Eight coils are needle-wound through a motor's stator, and this part must keep their front ends off the iron. Heights run forward from the stack's front face.

- The poles stand 45° apart. Their necks are 7 mm wide and run from 25.8 to 34.5 mm from the axis.
- Separate slot liners, here about 1 mm thick and 0.3 mm off the iron, stand out to height 1.5. They line each slot behind the pole shoes, to about 8.4 mm from the pole's middle, up the necks and along the yoke. The yoke swells into the middle of every slot: a nose of R3.5, centred 36.5 mm from the axis, with flanks at 40° to the slot's middle line. Cover the liners' ends.
- Each coil is 5.2 mm wide radially and 3.6 mm deep, in 0.63 mm wire at up to 170 V and about 115 °C.
- Earthed ribs of the end bell begin at height 9.1. Between the poles, four screw bosses at radius 36.5 mm come down to height 3.4.
- A 46 mm rotor passes through the middle.

Yearly need: 10,000.

The wire's pull and 115 °C call for a stiff, heat-resistant insulator, so it is injection moulded in PA6-GF30 V0, with walls that draw along the axis.

Two rails on each pole's neck are 1.8 mm high. They carry the part 0.3 mm above the liners' ends, so it rests on iron and not on thin plastic edges.

Over each neck lies a saddle, 10 mm wide to cover the liners on both sides. Its edges are rounded to R1 so that the wire bends without a sharp corner.

Cheeks inside and outside the saddle leave 5.7 mm for the 5.2 mm coil. They are 5.6 mm high, 0.8 mm above the finished coil, and end 1.7 mm short of the bell's ribs. Between the poles, the rim that joins them is only 1.2 mm high and passes under the screw bosses.

CAD program (CadQuery, mm):

```python
"""Front insulator. It roofs the liners' ends, and stands between them on two rails a pole.

z = 0 is the top of the rails, 1.8 mm in front of the stack's front face; +Z points forward.
"""

import math
import cadquery as cq

EDGE = 0.4
TIE_R = 36.5
POLES = 8
NECK_W = 7
SHOE_BACK = 25.8  # from the axis
YOKE_IN = 34.5  # from the axis
NOSE_R, NOSE_ANGLE = 3.5, 40  # the yoke swells into every slot, so the tie screws pass between the phases and load both alike
SLOT_R = 0.8
YOKE_R = 1.2
LINER_T, LINER_PLAY, LINER_DRAFT = 1.4, 0.1, 0.5
RAIL_H = 1.8
SADDLE_H, SADDLE_R = 1.2, 1
FRONT_RIM_H = 1.2
CHEEK_H = 5.6
CHEEK_R = 2
COIL_T = 3.6
POLE_ANGLE = 360 / POLES
LINER_IN = LINER_PLAY + LINER_T
LINER_LIP = NECK_W / 2 + LINER_IN + COIL_T  # from the pole's middle: it backs the coil's outermost layer
POLE_ANGLES = [(k + 0.5) * POLE_ANGLE for k in range(POLES)]  # from +X, which runs through the middle of a slot


def polar(r, angle):
    return r * math.cos(math.radians(angle)), r * math.sin(math.radians(angle))


def turned(point, angle):
    x, y = point
    c, s = polar(1, angle)
    return x * c - y * s, x * s + y * c


def yoke_section(inset):
    """The room inside the yoke, as if it had no poles."""
    apex = TIE_R - (NOSE_R + inset) / math.sin(math.radians(NOSE_ANGLE))
    flank = (YOKE_IN - inset - polar(apex, POLE_ANGLE / 2)[0]) / math.cos(math.radians(NOSE_ANGLE - POLE_ANGLE / 2))
    x, y = polar(flank, NOSE_ANGLE)
    slot = [(apex + x, -y), (apex, 0), (apex + x, y)]
    points = [cq.Vector(*turned(p, k * POLE_ANGLE), 0) for k in range(POLES) for p in slot]
    face = cq.Face.makeFromWires(cq.Wire.makePolygon(points, close=True))
    # only the noses reach further in than the yoke's wall
    corners = [v for v in face.Vertices() if math.hypot(v.X, v.Y) > YOKE_IN - LINER_IN - EDGE]
    face = face.fillet2D(max(YOKE_R - inset, EDGE), corners)
    noses = [v for v in face.Vertices() if math.hypot(v.X, v.Y) < YOKE_IN - LINER_IN - EDGE]
    return face.fillet2D(NOSE_R + inset, noses).outerWire()


def cheek(x, half, r):
    """A wall across the pole along +X, which holds the coil's end."""
    return (
        cq.Workplane("XY")
        .moveTo(x + LINER_T / 2, 0)
        .rect(LINER_T, 2 * half)
        .extrude(CHEEK_H, taper=LINER_DRAFT)
        .faces(">Z")
        .edges("<Y or >Y")
        .fillet(r)
    )


rim_room = cq.Workplane("XY").add(yoke_section(LINER_IN)).toPending().extrude(FRONT_RIM_H, taper=-LINER_DRAFT)
rim = cq.Workplane("XY").add(yoke_section(LINER_PLAY)).toPending().extrude(FRONT_RIM_H, taper=LINER_DRAFT).cut(rim_room)

x0, x1 = SHOE_BACK + LINER_T / 2, YOKE_IN - LINER_T / 2

# carries the coil over the pole's edge
saddle = (
    cq.Workplane("XY")
    .box(x1 - x0, NECK_W + 2 * LINER_IN, SADDLE_H, centered=(False, True, False))
    .edges("|X and >Z")
    .fillet(SADDLE_R)
    .translate((x0, 0, 0))
)

rail_y = (NECK_W - LINER_T) / 2
rails = (
    cq.Workplane("XY")
    .pushPoints([((x0 + x1) / 2, -rail_y), ((x0 + x1) / 2, rail_y)])
    .rect(x1 - x0, LINER_T)
    .extrude(-RAIL_H, taper=LINER_DRAFT)
)

pole = (
    saddle
    .union(cheek(SHOE_BACK + LINER_PLAY, LINER_LIP, CHEEK_R))
    .union(cheek(YOKE_IN - LINER_IN, LINER_LIP - SLOT_R, SLOT_R))
    .union(rails)
)

insulator = rim
for angle in POLE_ANGLES:
    insulator = insulator.union(pole.rotate((0, 0, 0), (0, 0, 1), angle))

result = insulator
```
